The housing of a robot's base joint holds its gear and motor and carries the shoulder joint on its side, under 160 N m from the stretched arm and up to 204 N m of gear torque. From the centre of its front face, with z along the axis, it takes a Ø110 gear, centred by a Ø85 spigot up to z = 42 and clamped against z = 37 by twelve M4 on Ø102, a Ø85 stator from z = 43 to 63, and a brake plate with a Ø83 spigot, seated at z = 69 by four M4 on Ø95 at 45°. The shoulder's Ø100 output flange lies on a crossing axis at z = 61 and seats 67 mm out, with sixteen radial M4 at 72 mm and a Ø2.5 pin on Ø94; a lid closes the rear on a plane tilted 24° through z = 105, wires from the side opening must reach the rear, and 200 are needed a year in a splashed coffee station.

Gear, stator and brake plate must share one axis, while wires need a way round the motor to the side. A sand casting in A356 suits that: a core forms the room behind the gear, which a cutter could hardly reach, and a pattern is affordable at 200 a year.

The barrel is Ø118, with 3.8 mm of wall round the gear. A 10 mm web takes the gear's M4 threads. Behind it a sleeve with 4 mm walls holds the stator, and four 9 mm ribs tie it to the barrel. The brake plate's threads lie in those ribs.

One stepped bore runs through: 110.4 mm clears the gear, 85 mm centres the gear's spigot and the stator, and 83 mm centres the brake plate. The stator stops on the last step, and a Ø2.5 pin through the sleeve sets its angle. On the side, a neck of Ø109 outside and Ø100 inside slips over the shoulder's flange, with countersunk holes for the radial screws. The side port blends into the barrel.

The model, in FreeCAD:

```python
"""Large neck housing. A T housing. Its port has either a neck for the next joint's output, or a face for a link."""

import FreeCAD as App
import Part
from FreeCAD import Vector
from math import asin, cos, pi, radians, sin, sqrt

LEAD_IN = 0.5
PITCH = {2: 0.4, 2.5: 0.45, 3: 0.5, 4: 0.7, 6: 1, 8: 1.25, 10: 1, 14: 1, 17: 1}
CLEAR = {2: 2.4, 2.5: 2.9, 3: 3.4, 4: 4.5, 6: 6.6, 8: 9}
SUNK_HEAD = 2.24  # ISO 10642: head over thread
NECK_LAP = 2
STATOR_STEP = 1
CAST_STOCK = 1.5
SEAM_TILT = 24

barrel, front, port, arm_port, gap, seam = 118, 61, 67, 72, 10, 44
wall, web, pilot, port_bore, screw = 4, 10, 100, 88, 4
gear_d, gear_circle, gear_screws, ring_end, hat_t = 110, 102, 12, 30, 3
out_screws, cap_t, spigot = 16, 4, 6
stator_d, stack, plate_d, plate_circle = 85, 20, 102, 95

port_d, neck_d = barrel - 2, gear_d - 1
hat_end = ring_end + hat_t
shoulder = hat_end + cap_t
iron_start = shoulder + spigot
iron_end = iron_start + stack
seat = iron_end + spigot
step_d = stator_d - 2 * STATOR_STEP

UP, DOWN, ALONG_X = Vector(0, 0, 1), Vector(0, 0, -1), Vector(1, 0, 0)


def polar(r, angle, z=0):
    return Vector(r * cos(radians(angle)), r * sin(radians(angle)), z)


def spaced(count, first=0):
    return [first + k * 360 / count for k in range(count)]


def axial(circle, angles, z, way=UP):
    return [(polar(circle / 2, a, z), way) for a in angles]


def radial(d, angles, z):
    return [(polar(d / 2, a, z), polar(-1, a)) for a in angles]


def carried(frame, spots):
    return [(frame.multVec(at), frame.Rotation.multVec(way)) for at, way in spots]


def drill(shape, spots, d, depth):
    return shape.cut([Part.makeCylinder(d / 2, depth, at, way) for at, way in spots])


def tapped(shape, spots, d, engaged):
    """Blind threads that run 1.6 pitches past the screw's tip."""
    depth = engaged + 1.6 * PITCH[d]
    shape = drill(shape, spots, d, depth)
    return drill(shape, spots, round(d - PITCH[d] + 0.001, 1), depth + 1.6 * PITCH[d])


def half_section(corners):
    """Corners (diameter, z) of a turned shape; a third number chamfers that corner, or rounds it if negative."""
    points = [Vector(c[0] / 2, 0, c[1]) for c in corners]
    sizes = [c[2] if len(c) == 3 else 0 for c in corners]
    ends = []
    for k, at in enumerate(points):
        back = (points[k - 1] - at).normalize()
        ahead = (points[(k + 1) % len(points)] - at).normalize()
        ends.append((at + back * abs(sizes[k]), at + ahead * abs(sizes[k])))
    edges = []
    for k, (before, after) in enumerate(ends):
        edges.append(Part.LineSegment(ends[k - 1][1], before).toShape())
        if sizes[k] > 0:
            edges.append(Part.LineSegment(before, after).toShape())
        elif sizes[k] < 0:
            centre = before + after - points[k]
            middle = centre + (points[k] - centre) * (1 / sqrt(2))
            edges.append(Part.Arc(before, middle, after).toShape())
    return Part.Face(Part.Wire(edges))


def turn(corners, frame):
    solid = half_section(corners).revolve(Vector(0, 0, 0), UP, 360)
    return solid.transformed(frame.toMatrix())


def ring(outer, inner, z0, z1, frame):
    return turn([(inner, z0), (outer, z0), (outer, z1), (inner, z1)], frame)


def turned_by(angle):
    return App.Placement(Vector(0, 0, 0), App.Rotation(UP, angle))


def side_frame(x, z):
    return App.Placement(Vector(x, 0, z), App.Rotation(UP, Vector(0, -1, 0), ALONG_X, "ZXY"))


def port_blend(length):
    """The side port: round at its end, it flows into the barrel, widely at the flanks and tightly in the crotches."""
    big, small = barrel / 2, port_d / 2
    angles = [2 * pi * k / 48 for k in range(48)]

    def on_blend(t, a):
        crease = asin(small * sin(a) / big)
        round_barrel = crease + (radians(86) * sin(a) - crease) * t * t
        r = big - 0.4 * t**3
        x = r * cos(round_barrel) + (length - big * cos(crease)) * (1 - t) ** 2
        return Vector(x, r * sin(round_barrel), front + (small + (4 + 1.5 * cos(a)) * t * t) * cos(a))

    def loop(points):
        curve = Part.BSplineCurve()
        curve.interpolate(Points=points, PeriodicFlag=True, Parameters=[float(k) for k in range(len(points) + 1)])
        return Part.Wire([curve.toShape()])

    loops = [loop([on_blend(k / 6, a) for a in angles]) for k in range(7)]
    root = loop([Vector(0, 0.8 * small * sin(a), front + 0.8 * small * cos(a)) for a in angles])
    skin = Part.Compound([Part.Face(loops[0]), *Part.makeLoft(loops, False, False, False, 8).Faces,
                          *Part.makeLoft([loops[-1], root], False, True).Faces, Part.Face(root)])
    skin.sewShape()
    solid = Part.makeSolid(skin.Shells[0])
    if not solid.isValid():
        solid.fix(1e-7, 1e-7, 1.0)
    return solid


def housing_room():
    """The cored room behind the gear's web: round the stator sleeve, between four ribs, and out through the port."""
    inside, sleeve, floor, top = barrel - 2 * wall, stator_d + 2 * wall, shoulder + web, seat + CAST_STOCK
    way_out = ring(port_d - 9, 0, sleeve / 4, min(barrel / 2 - 4, arm_port - 14), side_frame(0, front))
    way_out = way_out.fuse(ring(port_bore - 4, 0, sleeve / 4, barrel / 2 + 3, side_frame(0, front))).removeSplitter()
    way_out = way_out.cut(Part.makeBox(2 * barrel, 2 * barrel, floor + 2.5, Vector(-barrel, -barrel, 0)))
    # The way out starts within the room's width, clear of the sleeve
    way_out = way_out.cut(Part.makeCylinder((sleeve + inside) / 4, 2 * barrel))
    room = turn([(sleeve, floor, -2), (inside, floor, -2), (inside, 1.3 * barrel), (0, 1.3 * barrel), (0, top), (sleeve, top)],
                turned_by(135))
    room = room.fuse(way_out).removeSplitter()
    start, width = sleeve / 2 - 2, 2 * screw + 1
    rib = Part.makeBox(0.7 * barrel - start, width, top, Vector(start, -width / 2, 0))
    return room.cut([rib.rotated(Vector(0, 0, 0), UP, a) for a in spaced(4, 45)])


housing = Part.makeCylinder(barrel / 2, 2 * barrel).rotated(Vector(0, 0, 0), UP, 180)
housing = housing.fuse(port_blend(port)).removeSplitter()

# The seam rises toward the port
above = Part.makeBox(4 * barrel, 4 * barrel, 3 * barrel, Vector(-2 * barrel, -2 * barrel, 0))
slant = App.Placement(Vector(0, 0, front + seam), App.Rotation(Vector(0, 1, 0), -SEAM_TILT))
housing = housing.cut(above.transformed(slant.toMatrix()))
housing = housing.cut(housing_room())

# One stepped bore centres end cap, stator and brake plate; the stator stops on its step
gear_room = gear_d + 0.4
housing = housing.cut(turn(
    [(0, 0), (gear_room + 2 * LEAD_IN, 0), (gear_room, LEAD_IN), (gear_room, shoulder), (stator_d, shoulder, LEAD_IN),
     (stator_d, iron_end), (step_d, iron_end), (step_d, seat, LEAD_IN), (plate_d + 1, seat), (plate_d + 1, seat + 3),
     (0, seat + 3)], turned_by(180)))
housing = housing.cut(ring(port_bore, 0, barrel / 2 - port, 0, side_frame(port, front)))

# The neck that slips over an output flange
neck_frame = side_frame(port + gap, front)
neck = turn([(neck_d, -gap), (neck_d, NECK_LAP, LEAD_IN), (pilot, NECK_LAP, LEAD_IN), (pilot, -gap)], neck_frame)
housing = housing.fuse(neck).removeSplitter()

# Holes for gear and stator, from the rear, and at the port
gear_spots = axial(gear_circle, spaced(gear_screws, 45 + 180 / gear_screws), shoulder)
housing = drill(housing, gear_spots, screw, web + 1)

# A pin through the sleeve runs in a groove of the stack, and so turns the motor's leads to their slot
stator_key = radial(stator_d + 2 * wall + 2, [0], iron_end - 2.2)
housing = drill(housing, stator_key, 2.5, wall + 2.5)

plate_spots = axial(plate_circle, spaced(4, 45), seat, DOWN)
housing = tapped(housing, plate_spots, screw, 7)

neck_spots = carried(neck_frame, radial(neck_d, spaced(out_screws, 180 / out_screws), -gap / 2))
housing = drill(housing, neck_spots, CLEAR[screw], (neck_d - pilot) / 2 + 0.5)
sink = SUNK_HEAD * screw
housing = housing.cut([Part.makeCone(sink / 2, 1, sink / 2 - 1, at, way) for at, way in neck_spots])

neck_dowel = carried(neck_frame, axial((pilot + port_bore) / 2, [0], -gap, DOWN))
housing = drill(housing, neck_dowel, 2.5, 4)
housing = drill(housing, neck_dowel, 2.4, 4.6)

result = housing
Part.show(result)
```
